Each lower blade of our drone hangs on its hub by a grip; 10 a year. It must let the blade rise, and let it fold when it hits something.

Distances are from the mast axis, heights from the hub's middle. The hub is 6 mm high and ends in a tongue 5 mm wide, from a shoulder at 6.7 mm to 12.5 mm. A 2 mm pin, 14 mm long, passes through it at 10 mm, running free in the tongue. Tongue and pin are tilted 21° about the span, leading side up. The grip may rise from 0 to 10°, and must stop at both.

The blade folds about 90° either way round a vertical axis at 22 mm. Its root is a disc 11 mm across and 2.5 mm thick at height 0, on a bush 3.2 mm across and 2.7 mm long, with an M2 x 10 screw and a nut 4 mm across flats. Where the jaws pass, the blade is cut back level with the disc: on top out to 37.5 mm, underneath out to 25.8 mm.

Spin pulls with 23 N. Lift is 0.95 N, at 131 mm.

For ten a year I print the grip solid in ABS. It lies on its side, so that the beads run along both jaws, in the direction of the 23 N pull.

At the hub it is a fork, 5.4 mm wide inside, tilted 21° like the tongue. The pin is pressed through its 3.3 mm cheeks, in a reamed hole. The fork's floor has two faces that meet the tongue's end at 0 and at 10°; between them it is relieved by 0.3 mm, so that print error doesn't jam the swing.

At the blade two jaws, 1.75 mm thick, stand 2.7 mm apart, the bush's length, so the screw clamps the bush and the blade stays free. Lift turns the blade up against the upper jaw, so that one is long, out to 36.5 mm. The lower one ends round the screw, with a pocket for the nut. Beside the screw both jaws together keep about 18.5 mm², or 1.2 MPa.

The upper jaw tapers to 0.9 mm at its tip, where the blade's push has no lever yet. It is weakest beside the screw, 14.5 mm further in, where the hole leaves 5.8 mm of its width: each newton at the tip bends it there with 4.9 MPa.

CAD program (build123d, mm):

```python
"""Lower grip. A fork for the hub's tongue, a long pointed jaw above the blade and a short one under it."""

from build123d import *

M2_CLEAR = 2.2
PIN_PRESS = 1.98
REAM_STOCK = 0.01  # a printed hole that fits lies this much under the drill or reamer that sizes it
NUT_AF = 4
NUT_T = 1.6
NUT_PLAY = 0.15
FOLD_R = 22
PAD_T = 2.5
JAW_GAP = PAD_T + 0.2
TONGUE_R = 12.5
TONGUE_W = 5
FORK_PLAY = 0.2
JAW_W, JAW_T, JAW_ROOT_R, JAW_TIP_R, JAW_TIP_D, JAW_TIP_T = 8, 1.75, 14.3, 36.5, 3, 0.9
UNDER_JAW_W = 7
GRIP_H = JAW_GAP + 2 * JAW_T
KNUCKLE_R = 10
KNUCKLE_D = 6
KNUCKLE_L = 12
KNUCKLE_PITCH = 21
FLAP = 10  # how far a grip can rise from its droop stop
FLOOR_PLAY, FLOOR_RELIEF_H = 0.3, 5  # between its two stops the fork's floor stands clear of the tongue
LEAD_IN = 0.3
UP = (Align.CENTER, Align.CENTER, Align.MIN)
CUT = Mode.SUBTRACT


def lead_in(d, at, along):
    """The chamfer at the mouth of a hole in the piece being built."""
    with Locations(Plane(at, z_dir=along)):
        Cone(d / 2 + LEAD_IN, d / 2 - LEAD_IN, 2 * LEAD_IN, align=UP, mode=CUT)


def knuckle(hand):
    """A flapping hinge's place: x along the blade, y along the pin, which is tilted like the blade."""
    return Pos(KNUCKLE_R, 0, 0) * Rot(hand * KNUCKLE_PITCH, 0, 0)


def pin_mouths(hand, width, turn=0):
    """Where a flap pin enters a piece of that width from either side, and the way in."""
    hinge = Plane(Rot(0, 0, turn) * knuckle(hand))
    return [(hinge.origin - hinge.y_dir * side * width / 2, hinge.y_dir * side) for side in (1, -1)]


reach, root = TONGUE_R - KNUCKLE_R, JAW_ROOT_R - KNUCKLE_R
with BuildPart() as grip:
    with BuildSketch(Plane.XY.offset(JAW_GAP / 2)):
        with BuildLine():
            edge = Polyline((JAW_TIP_R - JAW_TIP_D / 2, JAW_TIP_D / 2), (FOLD_R + 2, JAW_W / 2), (KNUCKLE_R, JAW_W / 2), (KNUCKLE_R, 0))
            RadiusArc((JAW_TIP_R, 0), edge @ 0, -JAW_TIP_D / 2)
            mirror(about=Plane.XZ)
        make_face()
    extrude(amount=JAW_T)
    with BuildSketch(Plane.XZ):
        Polygon((FOLD_R + 4, GRIP_H / 2), (JAW_TIP_R, JAW_GAP / 2 + JAW_TIP_T), (JAW_TIP_R, GRIP_H / 2), align=None)
    extrude(amount=JAW_W, both=True, mode=CUT)
    with BuildSketch(Plane.XY.offset(-GRIP_H / 2)):
        with Locations((FOLD_R, 0)):
            Circle(UNDER_JAW_W / 2)
            Rectangle(FOLD_R - KNUCKLE_R, UNDER_JAW_W, align=(Align.MAX, Align.CENTER))
    extrude(amount=JAW_T)
    with Locations((KNUCKLE_R + root / 2, 0)):
        Box(root, JAW_W, GRIP_H)
    with BuildSketch(Plane((FOLD_R, 0, -GRIP_H / 2))):  # the nut's pocket
        Circle(UNDER_JAW_W / 2)
        RegularPolygon((NUT_AF + NUT_PLAY) / 2, 6, major_radius=False, mode=CUT)
    extrude(amount=-NUT_T)
    with Locations(knuckle(1)):
        Cylinder(KNUCKLE_D / 2, KNUCKLE_L, rotation=(90, 0, 0))
        with Locations(Rot(0, 0, 0), Rot(0, FLAP, 0)):  # the fork's floor meets the tongue's end at both ends of the flap
            with Locations((reach - KNUCKLE_D / 2, 0)):
                Box(KNUCKLE_D, TONGUE_W + 2 * FORK_PLAY, 2 * KNUCKLE_D, mode=CUT)
            Box(2 * (reach + FLOOR_PLAY), TONGUE_W + 2 * FORK_PLAY, FLOOR_RELIEF_H, mode=CUT)
        Cylinder((PIN_PRESS - REAM_STOCK) / 2, 2 * KNUCKLE_L, rotation=(90, 0, 0), mode=CUT)
    for at, way in pin_mouths(1, KNUCKLE_L):
        lead_in(PIN_PRESS, at, way)
    with Locations((FOLD_R, 0)):
        Hole(M2_CLEAR / 2)

result = grip.part
```
